Under a cargo drone, this part joins a leg to the middle of its skid at a right angle. The leg is a 25 mm tube that ends 11.4 mm from the skid's axis and has a hole for an M3 bolt 26 mm from that axis; the skid is a 16 mm tube that runs straight through, with M3 bolt holes 16 mm to either side of the leg's axis, square to both tubes, while the leg's bolt lies parallel to the skid. Foam sleeves begin 55 mm along the skid on each side. In a 3 g landing on one end of the skid, that end takes 131 N, 175 mm from the leg's axis. The need is 600 a year, for use on wet ground.

The end landing gives 131 × 0.175 = 23 N m, which both sockets must pass on, so I make them long. The leg's is 33 mm deep and the skid's sleeve 44 mm. The peak pressures are then 6 × 23,000 / (25 × 33²) = 5 MPa and 6 × 23,000 / (16 × 44²) = 4.5 MPa, light work for glass-filled nylon.

Two crossing sleeves are wasteful to mill from solid, and 600 a year carries a small mould with three slides. The sleeves' walls are 2.1 to 2.5 mm; the shoulder between them reaches 4 mm at its flanks, where a slight sink mark touches nothing. The socket's core runs on into the crossing, so no thick lump is left there to sink.

The skid's bore, 16.25 mm, is drilled after moulding, because a tapered bore would let a straight tube rock. The bolt holes are drilled in the same jig. Small bosses stand proud of the round sleeves and give bolt heads and nuts a flat face.

The leg's socket, though, keeps its core's draft of 0.6°. At the mouth it is 0.8 mm wider than the tube, so a leg fitted dry could tilt by 0.8° either way, which is 2.4 mm at the skid's ends, and one bolt doesn't surely stop that. So I have the leg set in gap-filling epoxy over the socket's whole depth, with its bolt in place and a jig holding the leg square to the skid while the epoxy cures, since the bolt alone would let it set crooked. The epoxy bears the 5 MPa in compression, which is light work for it too, and the bolt keeps the leg from drawing out. The price is that a bent leg is replaced together with its tee.

The part in build123d (millimetres):

```python
"""Tee."""

import math
from build123d import *

M3_HOLE = 3.2
TUBE_D = 25
SOCKET_D = TUBE_D + 0.1  # at the floor of a moulded socket
CORE_DRAFT = 0.6  # the leg is set in gap-filling epoxy, which takes up the taper
TEE_D, TEE_H, TEE_FLOOR, TEE_BOLT = 30, 44, 11, 26
TEE_SLEEVE_D, TEE_SLEEVE_L, TEE_BORE, TEE_SKID_BOLT = 20.5, 44, 16.25, 16
TEE_BOSS_D, TEE_BOSS_LEG, TEE_BOSS_SKID, TEE_BLEND = 6, 31, 21, 0.8


def tee_body():
    """The skid lies along z, the leg along -x."""
    with BuildPart() as body:
        with BuildSketch():
            Polygon((-TEE_H, 0), (0, 0), (0, TEE_SLEEVE_D / 2 - 1), (1 - TEE_FLOOR, TEE_D / 2), (-TEE_H, TEE_D / 2), align=None)
        revolve(axis=Axis.X)
        Cylinder(TEE_SLEEVE_D / 2, TEE_SLEEVE_L)
        fillet(body.edges().filter_by(GeomType.BSPLINE), TEE_BLEND)
        with Locations((-TEE_BOLT, 0)):
            Cylinder(TEE_BOSS_D / 2, TEE_BOSS_LEG)
        for z in (TEE_SKID_BOLT, -TEE_SKID_BOLT):
            extrude(Plane.XZ * Pos(0, z) * Face(Wire.make_circle(TEE_BOSS_D / 2 + 0.5)), TEE_BOSS_SKID / 2, both=True, taper=2)
    return body.part


def tee_socket():
    mouth = SOCKET_D / 2 + (TEE_H - TEE_FLOOR) * math.tan(math.radians(CORE_DRAFT))
    with BuildPart() as socket:
        with BuildSketch():
            Polygon((-TEE_H, 0), (-4, 0), (-4, 7), (-TEE_FLOOR, TUBE_D / 2 - 1.5), (-TEE_FLOOR, SOCKET_D / 2), (0.5 - TEE_H, mouth), (-TEE_H, mouth + 0.5), align=None)
        revolve(axis=Axis.X)
    return socket.part


with BuildPart() as tee:
    add(tee_body())
    add(tee_socket(), mode=Mode.SUBTRACT)
    Hole(TEE_BORE / 2)
    with Locations((-TEE_BOLT, 0)):
        Hole(M3_HOLE / 2)
    with Locations((0, 0, TEE_SKID_BOLT), (0, 0, -TEE_SKID_BOLT)):
        Cylinder(M3_HOLE / 2, TEE_D, rotation=(90, 0, 0), mode=Mode.SUBTRACT)

result = tee.part
```
